- Ends the swing of a wafer robot's turret about 1° past ±170°, with a cushioned blow.
- Datum: turning axis, floor of the stop's pocket at z 0, and 0° opposite the middle of the swing.
- Pocket: fixed, radii 45 to 62 mm, from −66.5° to 25.5°, 14 mm deep. A polyurethane pad fills 21° at each end; the stop slides between them.
- Above the pocket, fixed flanges cover everything inside radius 47.5 mm and outside radius 59 mm.
- The turning dog's nose, 8 mm wide from radius 52 to 57 mm, sweeps past at z 44 to 53 mm.
- Blow with the arms folded: 4.5 J from either side, an estimated 1.8 kN, still to be tested.
- Clean air, no loose particles; 300 a year.

The dog strikes some 40 mm above the pads that take the blow, so the stop must resist tipping as well as the push.

Its shoe fills the 50° between the pads, with 0.2 mm of play at sides and top. The two flanges overlap it by 2.3 and 2.8 mm and hold it down without a screw, so it can slide and squeeze either pad.

A rib 8 mm thick rises through the gap between the flanges. It keeps the full 50° up to z 42, 2 mm under the dog. Only the last 11 mm narrows to a 9° tooth, 8.5 mm wide. There, 1.8 kN × 6.5 mm bends it with about 130 MPa. A tooth that narrow all the way down to the shoe would have a 35 mm lever and see over 600 MPa, far past the yield of 6061-T6.

The stop is milled in one piece and hard anodised, because it rubs in its pocket.

The part in FreeCAD (millimetres):

```python
"""Turn stop. Captive in its pocket between two polyurethane pads."""

import math
import FreeCAD as App
import Part
from FreeCAD import Vector


def polar(radius, angles):
    return [Vector(radius * math.cos(math.radians(a)), radius * math.sin(math.radians(a)), 0) for a in angles]


def both(size):
    return (-size, size)


STOP_TRACK = (45, 62)
STOP_DEPTH = 14
STOP_PLAY = 0.2
STOP_RIB, STOP_RIB_H, STOP_H, STOP_EDGE = (50, 58), 42, 53, 1.5
STOP_TOOTH_ARC = 9
STOP_ARC = 50
STOP_ENDS = (STOP_TOOTH_ARC / 2 - STOP_ARC, STOP_TOOTH_ARC / 2)


def sector(radii, angles, corner, high):
    """Part of a ring round the origin, with round corners."""
    (a, b, c), (d, e, f) = (polar(radius, (angles[0], sum(angles) / 2, angles[1])) for radius in radii)
    outline = Part.Wire([
        Part.LineSegment(a, d).toShape(),
        Part.Arc(d, e, f).toShape(),
        Part.LineSegment(f, c).toShape(),
        Part.Arc(c, b, a).toShape(),
    ])
    solid = Part.Face(outline).extrude(Vector(0, 0, high))
    upright = [edge for edge in solid.Edges if edge.BoundBox.ZLength > high / 2]
    return solid.makeFillet(corner, upright)


def stop_tiers():
    """The turn stop's shoe, rib and tooth."""
    return [sector((STOP_TRACK[0] + STOP_PLAY, STOP_TRACK[1] - STOP_PLAY), STOP_ENDS, STOP_EDGE, STOP_DEPTH - STOP_PLAY),
            sector(STOP_RIB, STOP_ENDS, STOP_EDGE, STOP_RIB_H),
            sector(STOP_RIB, both(STOP_TOOTH_ARC / 2), STOP_EDGE, STOP_H)]


shoe, rib, tooth = stop_tiers()
stop = shoe.fuse(rib.fuse(tooth).removeSplitter()).removeSplitter()

result = stop
Part.show(result)
```
